- Two M5 screws hold a leg cuff to the shin tube of an exoskeleton. This part gives them their thread inside the tube.
- The screws pass through 5.5 mm holes, 22 mm apart along the tube, in a wall 3 mm thick. They reach 6 mm beyond its inner face.
- A sliding shin piece passes over the part inside the tube. Its groove leaves a channel 14 mm wide and 7 mm high, centred on the screws.
- If one cuff takes the knee's whole torque, each screw pulls with 2.6 kN.
- Cuffs come off for washing, and nobody can reach inside the tube then, so the part must stay in place by itself. A further hole in the tube's wall is allowed.
- Indoor use; 120 a year.

The channel sets the size: 12 mm wide and 6 thick leaves 1 mm on each side and 1 mm above for the sliding piece. A length of 32 mm puts 5 mm of metal beyond each screw's centre.

Two M5 threads run through the full 6 mm. At 2.6 kN, half the thread's core cylinder, π × 4.2 × 6 / 2 = 40 mm², carries 65 MPa. Strength alone would allow aluminium, but these screws are undone again and again in a short thread. I choose 42CrMo4, which wears less.

A third thread, M3, sits midway between them. A small countersunk screw through the tube's wall holds the plate when the cuff is off.

The outline is laser-cut with 4 mm corners, and the three holes are drilled and tapped in a jig. Tumbling breaks the edges and blackening guards against rust.

The part in FreeCAD (millimetres):

```python
"""Nut plate. Inside the shin tube, behind a cuff; a sunk screw keeps it there when the cuff is off."""

import FreeCAD as App
import Part
from FreeCAD import Vector

NUT_PLATE = (12, 32, 6)
CUFF_SCREW_GAP = 22


def cuff_screws(y):
    return [(0, y + s * CUFF_SCREW_GAP / 2) for s in (-1, 1)]


NUT_PLATE_HOLES = [(cuff_screws(0), 5), ([(0, 0)], 3)]

wide, long, thick = NUT_PLATE
plate = Part.makeBox(wide, long, thick, Vector(-wide / 2, -long / 2, 0))
plate = plate.makeFillet(4, [e for e in plate.Edges if e.BoundBox.ZLength > thick / 2])
holes = [
    Part.makeCylinder(d / 2, thick + 2, Vector(x, y, -1))
    for points, d in NUT_PLATE_HOLES
    for x, y in points
]

result = plate.cut(holes)
Part.show(result)
```
